The pen-lift motor of a drawing machine, a NEMA 17 (22 mm pilot, M3 on 31 mm, 42.3 mm square), mounts behind this part, and the pen's 7 mm guide rail in front. Taking the motor's shaft as datum, the rail's two M2 screws, which come from the front, lie on the centre line 27.5 and 42.5 mm below; four M3 screws that join a cover, this part and the carriage lie 13 mm to each side, 31.5 and 40.5 mm below; a 2 mm slotted spring pin, pressed into the cover to locate it and up to 2.4 mm thick where free, is 13 mm left and 6.5 below. The rail ends 54 mm below the shaft and paper holders pass 61 mm below; two wheels of the carriage, 24 mm across and 10 mm thick, with rims bevelled at 45° to a tread 5.6 mm wide, turn on upright axles 31 mm to each side and 5.5 mm behind this part's back face, with their mid-height 41.5 mm below the shaft; a tool of 0.2 kg hangs 24.5 mm in front, the face is the most visible on the machine, and 1,000 are made a year.

Everything here bolts to the front or the back of one flat plate, so a flat laser blank is enough. I choose 2 mm stainless 304, polished: it needs no paint that could spoil the rail's seat, and it looks right at the front.

Strength is no issue. The tool gives 2 N x 24.5 mm = 49 N mm, and a section of 42 x 2 mm has 28 mm³, so stress is about 2 N/mm². The thickness is there for the threads: M2 gets five turns, so the rail needs no nuts.

The plate is 42 mm wide, like the motor, with a 22.3 mm hole for the pilot and 3.4 mm holes for the M3 screws. The pin's hole is 2.4 mm.

It ends 59.5 mm below the shaft, past the rail and 1.5 mm above the paper holders. The lower end tapers to 24 mm with large radii. The wheels need that taper: at the full 42 mm the plate's back edges would cut 0.6 mm into them, and as drawn they pass 0.5 mm clear.

The model, in build123d:

```python
"""Head plate, seen from the front. The origin lies on the centre line, 81.5 mm below the motor's shaft; y points up, and z = 0 is the motor's side."""

from build123d import *

M3_CLEAR = 3.4
THICK = 2
MOTOR_PITCH = 31
PILOT_HOLE = 22.3
MOTOR_HOLES = [(x * MOTOR_PITCH / 2, y * MOTOR_PITCH / 2) for x in (-1, 1) for y in (-1, 1)]
LIFT_AXIS = 81.5
HEAD_W, HEAD_KNEE, HEAD_BOTTOM, HEAD_TOE = 42, 44, 22, 24
GUARD_HOLES = [(x, z) for x in (-13, 13) for z in (41, 50)]
GUARD_PIN_AT = (-13, 75)
GUARD_PIN_HOLE = 2.4
RAIL_Z = 46.5
RAIL_PITCH = 15
SIDES = (-1, 1)
RAIL_HOLES = [(0, RAIL_Z + s * RAIL_PITCH / 2) for s in SIDES]


def head_blank():
    top = LIFT_AXIS + HEAD_W / 2
    half = [(HEAD_TOE / 2, HEAD_BOTTOM), (HEAD_W / 2, HEAD_KNEE), (HEAD_W / 2, top)]
    with BuildSketch() as blank:
        Polygon(*half, *[(-x, y) for x, y in half[::-1]], align=None)
        for height, radius in ((HEAD_KNEE, 50), (HEAD_BOTTOM, 14), (top, 2)):
            fillet(blank.vertices().filter_by(lambda v: abs(v.Y - height) < 0.01), radius)
        with Locations((0, LIFT_AXIS)):
            Circle(PILOT_HOLE / 2, mode=Mode.SUBTRACT)
            with Locations(*MOTOR_HOLES):
                Circle(M3_CLEAR / 2, mode=Mode.SUBTRACT)
        with Locations(*GUARD_HOLES):
            Circle(M3_CLEAR / 2, mode=Mode.SUBTRACT)
    return blank.sketch


with BuildPart() as plate:
    extrude(head_blank(), amount=THICK, dir=(0, 0, 1))
    with Locations(*RAIL_HOLES):
        Hole(2 / 2)
    with Locations(GUARD_PIN_AT):
        Hole(GUARD_PIN_HOLE / 2)

result = plate.part
```
